- Forms the plug socket on the side of a vacuum pump, in room air. The plug brings 42 V and up to 6 A.
- Datum: a flat on the pump's aluminium base, 37.9 mm wide, at the socket's centre. Distances count outward.
- The plug is round and needs a 34 mm recess with one key at the top, 3 mm wide and about 1.25 mm proud.
- A metal disc with the contacts lies in the base, 29.9 mm across and level with the flat. Its 26 mm face stands out 2 mm and has a flat edge 11.5 mm above centre. This part must keep the disc in and stop it turning.
- The eight pins end at 17 mm, and a central bush at 18 mm. The plug must be lined up before it touches the pins.
- The base has M4 tapped holes 15 mm left and 15 mm up from centre, and 15 mm right and 15 mm down.
- Make 1,000 a year.

This part guides a live plug and traps the contact disc, so it is a square cup in an insulating, flame-retardant plastic: glass-filled PBT, injection moulded.

The cup stands 24 mm high, which shelters the 18 mm bush. The key reaches out to 20 mm, so it turns the plug the right way 3 mm before the pins meet it.

The 2 mm floor has an opening 0.15 mm larger all round than the disc's face, with the same flat edge. The flat stops the disc turning, and the floor laps 1.8 mm over its rim to keep it in.

The outside is 38 mm square at the mouth. Screws pass through two opposite corners. The other two are cored from behind; left solid, they would be nearly 8 mm thick beside 2 mm walls, and would sink.

Outside and recess both narrow toward the base by 0.6° a side, which keeps the wall even. Everything draws along one axis, so the mould needs no slides.

The model, in CadQuery:

```python
"""Connector shell."""

import math

import cadquery as cq

SHELL_W, SHELL_H, SHELL_CORNER, SHELL_BORE, SHELL_FLOOR, DRAFT = 38, 24, 3, 34, 2, 0.6
SHELL_SCREW = 15
SHELL_PLAY = 0.15
SHELL_SCREWS = [(-SHELL_SCREW, SHELL_SCREW), (SHELL_SCREW, -SHELL_SCREW)]
KEY_W, KEY_PROUD, KEY_H = 3, 1.5, 20  # lets the plug in one way only
FEED_FACE = 26  # the feedthrough's face, in the shell's floor
FEED_FLAT = 11.5  # keys that face to the shell


def drafted_pin(radius, height, direction):
    """A round core that narrows by the draft along its direction."""
    end_radius = radius - height * math.tan(math.radians(DRAFT))
    return cq.Solid.makeCone(
        radius, end_radius, height, cq.Vector(0, 0, 0), cq.Vector(0, 0, direction)
    )


# the outside narrows towards the floor, by the same draft on flats and corners
inset = SHELL_H * math.tan(math.radians(DRAFT))
back_w = SHELL_W - 2 * inset
back_corner = SHELL_CORNER - inset * (2 - math.sqrt(2))
back = cq.Sketch().rect(back_w, back_w).vertices().chamfer(back_corner)
front = cq.Sketch().rect(SHELL_W, SHELL_W).vertices().chamfer(SHELL_CORNER)
shell = (
    cq.Workplane("XY")
    .placeSketch(back, front.moved(cq.Location(cq.Vector(0, 0, SHELL_H))))
    .loft(ruled=True)
)

bore = drafted_pin(SHELL_BORE / 2, SHELL_H - SHELL_FLOOR, -1)
shell = shell.cut(cq.Workplane(obj=bore).translate((0, 0, SHELL_H)))
shell = shell.edges("%CIRCLE").edges("<Z").fillet(0.8)

key = (
    cq.Workplane("XY")
    .center(0, SHELL_BORE / 2 - KEY_PROUD + (KEY_PROUD + 1) / 2)
    .rect(KEY_W, KEY_PROUD + 1)
    .extrude(KEY_H, taper=DRAFT)
)
shell = shell.union(key)

feed_radius = FEED_FACE / 2 + SHELL_PLAY
feed_flat = FEED_FLAT + SHELL_PLAY
feed_half = math.sqrt(feed_radius**2 - feed_flat**2)
feed = (
    cq.Workplane("XY")
    .moveTo(-feed_half, feed_flat)
    .threePointArc((0, -feed_radius), (feed_half, feed_flat))
    .close()
    .extrude(SHELL_FLOOR)
)
shell = shell.cut(feed)

screw = drafted_pin(2.5, SHELL_H, -1)
screws = (
    cq.Workplane("XY", origin=(0, 0, SHELL_H))
    .pushPoints(SHELL_SCREWS)
    .eachpoint(lambda loc: screw.moved(loc), True)
)
shell = shell.cut(screws)

core = drafted_pin(2.25, SHELL_H - SHELL_FLOOR, 1)
cores = (
    cq.Workplane("XY")
    .pushPoints([(-x, y) for x, y in SHELL_SCREWS])  # the other corners are cored out
    .eachpoint(lambda loc: core.moved(loc), True)
)
shell = shell.cut(cores)

result = shell
```
